The door of a vacuum chamber hangs on three eye bolts, each held between two lugs on the chamber's painted steel side wall. Design the lug.

- The upright pivot axis is 20 mm out from the wall.
- The pivot is a shoulder screw, 9.95 mm across and plain for 30 mm. The plain part must pass through both lugs, and its nut must not clamp them.
- The lugs stand 16.8 mm apart, for the eye, two washers and some play.
- When vacuum comes on, the door moves 1 mm straight towards the rear. The pivots must not take any of the 13 kN that presses it.
- With the door latched, each eye pulls forward with 270 N. The door weighs about 14 kg, and all of it may rest on one lug.
- The pivot rubs in the lug, in air and resin vapour.
- 600 a year are needed.

A round hole would stop the door before it landed, and the pivot would take part of the 13 kN. So the hole is a slot, 10.3 mm wide and 11.3 mm long, which lets the pin move 1 mm to the rear. While the door is only latched, the seal's push keeps the pin at the slot's front end.

The screw sets the thickness. Its 30 mm shoulder less the 16.8 mm gap leaves 6.6 mm for each lug, and 6.35 mm plate fits with 0.5 mm over for the pair. The nut then tightens on the shoulder, not on the lugs.

From a nose of 14 mm radius the sides flare 20 degrees to a foot 44 mm long. The door's weight on one lug gives 140 x 20 x 6 / (44 x 6.35²) = 9 MPa.

I laser-cut it from 304, which welds to the wall and can stay bare where the pin would rub paint off.

The model, in CadQuery:

```python
"""Hinge lug. The origin is on the pivot axis; +X points to the wall, +Y to the chamber's rear."""

from math import cos, radians, sin, tan
import cadquery as cq

LUG_PLATE = 6.35
HINGE_OUT = 20
LUG_RADIUS = 14
LUG_TAPER = 20
LUG_HOLE = 10.3
HINGE_FLOAT = 1  # slots let vacuum draw the door in without loading the pivots

nose_x = -LUG_RADIUS * sin(radians(LUG_TAPER))
nose_y = LUG_RADIUS * cos(radians(LUG_TAPER))
foot = LUG_RADIUS / cos(radians(LUG_TAPER)) + HINGE_OUT * tan(radians(LUG_TAPER))

lug = (
    cq.Workplane("XY")
    .moveTo(nose_x, nose_y)
    .threePointArc((-LUG_RADIUS, 0), (nose_x, -nose_y))
    .lineTo(HINGE_OUT, -foot)
    .lineTo(HINGE_OUT, foot)
    .close()
    .moveTo(0, HINGE_FLOAT / 2)
    .slot2D(HINGE_FLOAT + LUG_HOLE, LUG_HOLE, 90)
    .extrude(LUG_PLATE)
)

result = lug
```
